- Carries current between two neighbouring electrode tabs of the same polarity in a plasma wafer boat, and keeps them apart.
- The tabs' facing sides are 24.25 mm apart. Each tab is 2.25 mm thick and 30 mm high.
- From the tab's free end and the edge nearer the rods, two 8 mm rods cross at 10 and 30 mm along, 9 mm in.
- A plate of the opposite polarity ends midway between the tabs, 67 mm from their free ends. Leave at least 5 mm open to it.
- The rods clamp the row with about 500 N in all.
- Power in the boat: 8 kW at 40 kHz.
- 480 °C, 2 mbar, silane and ammonia plasma; acid cleaning; no metal.
- 8,000 a year.

The block is both a conductor and a distance piece, so its two contact faces matter most. It is graphite, like the tabs, and grows with them. Blanks are sawn and milled, then the contact faces are ground parallel at 24.25 mm, so the tabs stay straight when the row is tightened.

It is 30 mm high to use the whole tab, and 40 mm long, which puts the rods 10 mm from each end. That leaves 27 mm to the opposite plate, well over the 5 mm asked. Less the two holes, each face bears on 1,200 - 106 = 1,094 mm², so 500 N presses it with about 0.46 MPa on average over a broad, flat contact.

Both holes are 8.2 mm and drilled in one set-up, so that a whole row of blocks threads onto the two rods. There is nothing else on the block.

The part in FreeCAD (millimetres):

```python
"""Standard block: x runs from tab to tab and y along the tab, both from the block's middle, so the tab's free end is 20 mm from y = 0; z starts at the edge nearer the rods."""

import FreeCAD as App
import Part
from FreeCAD import Vector

PLATE_T = 2.25
GAP = 11
PITCH = PLATE_T + GAP
ROW_HOLE = 8.2
BLOCK_W = 2 * PITCH - PLATE_T
BLOCK_L = 40
BLOCK_H = 30
ROW_SPACING, ROW_EDGE = 20, 9


def rod_holes():
    return [
        Part.makeCylinder(ROW_HOLE / 2, BLOCK_W + 2,
                          Vector(-BLOCK_W / 2 - 1, y, ROW_EDGE), Vector(1, 0, 0))
        for y in (-ROW_SPACING / 2, ROW_SPACING / 2)
    ]


block = Part.makeBox(BLOCK_W, BLOCK_L, BLOCK_H, Vector(-BLOCK_W / 2, -BLOCK_L / 2, 0))
result = block.cut(rod_holes())
Part.show(result)
```
